This part joins two folding blades to a drone's motor. It stands on a 28 mm boss with two M3 threads 10 mm either side of the shaft, whose 12 mm head rises 2 mm at the centre; the blades swing on 12 mm bushes 24 mm either side of the shaft, at right angles to the threads, each with an eye of 32 mm in a 7.9 mm stack of washers and spring, under a top plate held by the same M3 screws and by an M4 screw through each bush. At 7,600 rpm each blade pulls outward with about 2 kN and lifts 57 N, the motor peaks at 3.5 N m, and the 6,000 made each year work outdoors.

Position and balance matter most here, so I mill the hub from 6061 with outline and holes cut from above in one clamping, then face it to thickness.

The lower part is 7.5 mm thick, 28 mm wide at the boss and rounded to a 10 mm radius round each pivot. A counterbore 12 mm wide and 1.5 mm deep takes the foot of each bush. The top plate carries about half the pull, so the foot bears 1 kN on 18 mm², or 56 MPa. The M4 thread under it keeps 6 mm of engagement.

Between the blades a block 15 mm wide rises by the 7.9 mm stack and supports the top plate. The folded eyes clear it by 0.5 mm. A central bore of 12.1 mm centres the hub on the shaft's head. The motor's 3.5 N m puts 175 N on each M3 screw.

The model, in build123d:

```python
"""Propeller hub."""

import math
from build123d import *

CLEAR = {3: 3.4, 4: 4.5, 5: 5.5}
BOSS_D = 28
SHAFT_HEAD_D = 12
BLADE_PIVOT = 24
HUB_END_R = 10
HUB_T = 7.5
SHIM_T = 0.5
BLADE_T = 6
BUSH_D = 12
HUB_SCREWS = [(0, -10), (0, 10)]
HUB_BLOCK = 7.5
BUSH_SEAT = 1.5
SPRING_GAP = 0.9
HUB_GAP = SPRING_GAP + BLADE_T + 2 * SHIM_T
ADD = Mode.ADD
CUT = Mode.SUBTRACT
STANDING = (Align.CENTER, Align.CENTER, Align.MIN)


def polar(r, angle):
    return r * math.cos(math.radians(angle)), r * math.sin(math.radians(angle))


def disc(d, z0, z1, at=((0, 0),), mode=ADD):
    with Locations(*[(x, y, z0) for x, y in at]):
        Cylinder(d / 2, z1 - z0, align=STANDING, mode=mode)


def block(x, y, z, mode=ADD):
    with Locations((min(x), min(y), min(z))):
        Box(abs(x[1] - x[0]), abs(y[1] - y[0]), abs(z[1] - z[0]), align=Align.MIN, mode=mode)


def rims(builder, *circles):
    """The round edges about z with these (diameter, z)."""
    return [e for e in builder.edges().filter_by(GeomType.CIRCLE) for d, z in circles
            if abs(2 * e.radius - d) < 0.001 and (e.arc_center - Vector(0, 0, z)).length < 0.001]


def both(a):
    return -a, a


def hub_outline(z):
    with BuildSketch(Plane.XY.offset(z)) as plan:
        with BuildLine():
            lean = math.degrees(math.acos((BOSS_D / 2 - HUB_END_R) / BLADE_PIVOT))
            for s in (0, 180):
                end = CenterArc(polar(BLADE_PIVOT, s), HUB_END_R, s - lean, 2 * lean)
                side = CenterArc((0, 0), BOSS_D / 2, s + lean, 180 - 2 * lean)
                Line(end @ 1, side @ 0)
                Line(end @ 0, polar(BOSS_D / 2, s - lean))
        make_face()
    return plan.sketch


BLADE_PIVOTS = [(x, 0) for x in both(BLADE_PIVOT)]

with BuildPart() as hub:
    extrude(hub_outline(0), HUB_T + HUB_GAP, dir=(0, 0, 1))
    for i in (-1, 1):
        block((i * HUB_BLOCK, i * 40), both(BOSS_D), (HUB_T, HUB_T + HUB_GAP), CUT)
    disc(SHAFT_HEAD_D + 0.1, 0, HUB_T + HUB_GAP, mode=CUT)
    chamfer(rims(hub, (SHAFT_HEAD_D + 0.1, 0)), 0.4)
    disc(CLEAR[3], 0, HUB_T + HUB_GAP, HUB_SCREWS, CUT)
    disc(4, 0, HUB_T, BLADE_PIVOTS, CUT)
    disc(BUSH_D, HUB_T - BUSH_SEAT, HUB_T, BLADE_PIVOTS, CUT)

result = hub.part
```
